We need the bracket that joins a kettle's folding handle to its body, two per kettle, 4,000 a year. Radii are from the kettle's axis, heights from its standing face.

The handle pivots on a level, radial axis at height 149. The pivot's 3 mm tail is fixed in the bracket, whose inner face stands at radius 66; a 10 mm spring washer rubs on that face. The handle's pull, 50 N upward, acts 2.6 mm inboard of it. Pouring adds about 10 N along the axis.

Below is the body's shoulder, 1 mm soft copper, falling outward at 22.5° through radius 68.5, height 121.3. There it has two 2.6 mm holes, 8 mm apart. It is flat from radius 65 to 71, then rounds over at 9 mm radius; inside radius 64.5 it steps up 3 mm. The joint must not leak, and the soft shoulder needs the load spread. Steam and hot water splash it.

The soft shoulder is the weak neighbour, so the foot is 18 mm wide and its toe bends 26° to follow the rounded corner. This spreads the pull beyond the two rivets. They are countersunk flush, and tin sweated under the foot seals them.

I use 2 mm copper strip, laser-cut, formed and then drilled, so that bending cannot shift the holes. The head is a 12 mm round, which gives the 10 mm washer a full face. Its hole is 3.1 mm.

The stress is highest where the foot leaves its bend, 2.6 mm outboard of the pull and 25.5 mm below the pivot. There 50 × 2.6 + 10 × 25.5 = 385 N mm over 12 mm³ gives 32 MPa, below the 60 MPa at which even soft copper yields.

Below the pivot the strip widens and leans inward to a rounded heel that clears the step, which leaves the flat of the shoulder for the foot.

The part in CadQuery (millimetres):

```python
"""Lug."""

from math import atan2, cos, radians, sin, sqrt, tan
import cadquery as cq

BELLY_R, BELLY_Z, WALL_ARC, WALL_TOP = 80, 84, 130, 118.5
STEP_R, STEP_Z = 64.5, 123
SHOULDER_FILLET = 9
FIXED_HOLE = 3.1
PIVOT_Z, LUG_X = 149, 66
LUG_T, LUG_END_R, LUG_BEND_R, KNEE_Z, KNEE_R, HEEL_R = 2, 6, 2, 140, 20, 62.5
TAPER_L, FOOT_W, TOE_L, TOE_ANGLE, TOE_BEND_R, TOE_R = 20, 18, 3.3, 26, 5, 6  # the toe follows the shoulder round its corner
RIVET_HOLE = 2.6
RIVET_R = 68.5
RIVET_PITCH = 8
SINK_D = 5


def wall_r(z):
    return BELLY_R - WALL_ARC + sqrt(WALL_ARC**2 - (z - BELLY_Z) ** 2)


def left(direction):
    """The direction turned a quarter to the left."""
    return cq.Vector(-direction.y, direction.x)


SHOULDER = (cq.Vector(wall_r(WALL_TOP), WALL_TOP) - cq.Vector(STEP_R, STEP_Z)).normalized()
HEEL = cq.Vector(STEP_R, STEP_Z) + SHOULDER * ((HEEL_R - STEP_R) / SHOULDER.x)
RIVET = HEEL + SHOULDER * ((RIVET_R - HEEL_R) / SHOULDER.x) + left(SHOULDER) * LUG_T  # midway between the rivets, on top of the foot
FOOT = cq.Plane(origin=(RIVET.x, 0, RIVET.y), xDir=(SHOULDER.x, 0, SHOULDER.y), normal=(-SHOULDER.y, 0, SHOULDER.x))


def sheet_section(points, radii, t):
    """The section of a sheet that lies on the left of the line through the points, with its corners rounded."""
    ways = [(b - a).normalized() for a, b in zip(points, points[1:])]
    bends = []
    for corner, radius, u, v in zip(points[1:-1], radii, ways, ways[1:]):
        setback = radius * tan(u.getAngle(v) / 2)
        bends.append((corner - u * setback, corner + v * setback, left(u) * t, left(v) * t))

    section = cq.Workplane("XZ").moveTo(points[0].x, points[0].y)
    for start, end, _, _ in bends:
        section = section.lineTo(start.x, start.y).tangentArcPoint(end, relative=False)
    section = section.lineTo(points[-1].x, points[-1].y)
    far = points[-1] + left(ways[-1]) * t
    section = section.lineTo(far.x, far.y)
    for start, end, start_offset, end_offset in reversed(bends):
        near = end + end_offset
        section = section.lineTo(near.x, near.y).tangentArcPoint(start + start_offset, relative=False)
    far = points[0] + left(ways[0]) * t
    return section.lineTo(far.x, far.y).close()


def shoulder_end():
    """Where the straight shoulder runs into its round corner with the wall."""
    corner = cq.Vector(wall_r(WALL_TOP), WALL_TOP)
    q = corner - left(SHOULDER) * SHOULDER_FILLET - cq.Vector(BELLY_R - WALL_ARC, BELLY_Z)
    along = q.dot(SHOULDER)
    return corner + SHOULDER * (sqrt(along**2 - q.dot(q) + (WALL_ARC - SHOULDER_FILLET) ** 2) - along)


# The face of the lug toward bail and shoulder, from the top to the toe. Foot and toe both touch the shoulder's round corner.
ball = shoulder_end() + SHOULDER * (SHOULDER_FILLET * tan(radians(TOE_ANGLE / 2)))
toe_angle = atan2(SHOULDER.y, SHOULDER.x) - radians(TOE_ANGLE)
toe = ball + cq.Vector(cos(toe_angle), sin(toe_angle)) * TOE_L
lug_line = [cq.Vector(LUG_X, PIVOT_Z + LUG_END_R), cq.Vector(LUG_X, KNEE_Z), HEEL, ball, toe]

# Round about the pivot, and widening toward the heel
outline = (
    cq.Workplane(cq.Plane(origin=(LUG_X, 0, PIVOT_Z), xDir=(0, 0, -1), normal=(-1, 0, 0)))
    .moveTo(0, -LUG_END_R)
    .lineTo(TAPER_L, -FOOT_W / 2)
    .lineTo(PIVOT_Z, -FOOT_W / 2)
    .lineTo(PIVOT_Z, FOOT_W / 2)
    .lineTo(TAPER_L, FOOT_W / 2)
    .lineTo(0, LUG_END_R)
    .threePointArc((-LUG_END_R, 0), (0, -LUG_END_R))
    .close()
    .extrude(FOOT_W, both=True)
)

lug = sheet_section(lug_line, [KNEE_R, LUG_BEND_R + LUG_T, TOE_BEND_R], LUG_T).extrude(FOOT_W / 2, both=True)
lug = (
    lug.edges()
    .filter(lambda e: abs(e.Length() - LUG_T) < 0.01)
    .sort(lambda e: e.Center().z)[:2]
    .fillet(TOE_R)
)
lug = lug.intersect(outline)
lug = lug.copyWorkplane(cq.Workplane("YZ", origin=(LUG_X + LUG_T, 0, PIVOT_Z))).pushPoints([(0, 0)]).hole(FIXED_HOLE)
lug = (
    lug.copyWorkplane(cq.Workplane(FOOT))
    .pushPoints([(0, RIVET_PITCH / 2), (0, -RIVET_PITCH / 2)])
    .cskHole(RIVET_HOLE, SINK_D, 90)
)

result = lug
```
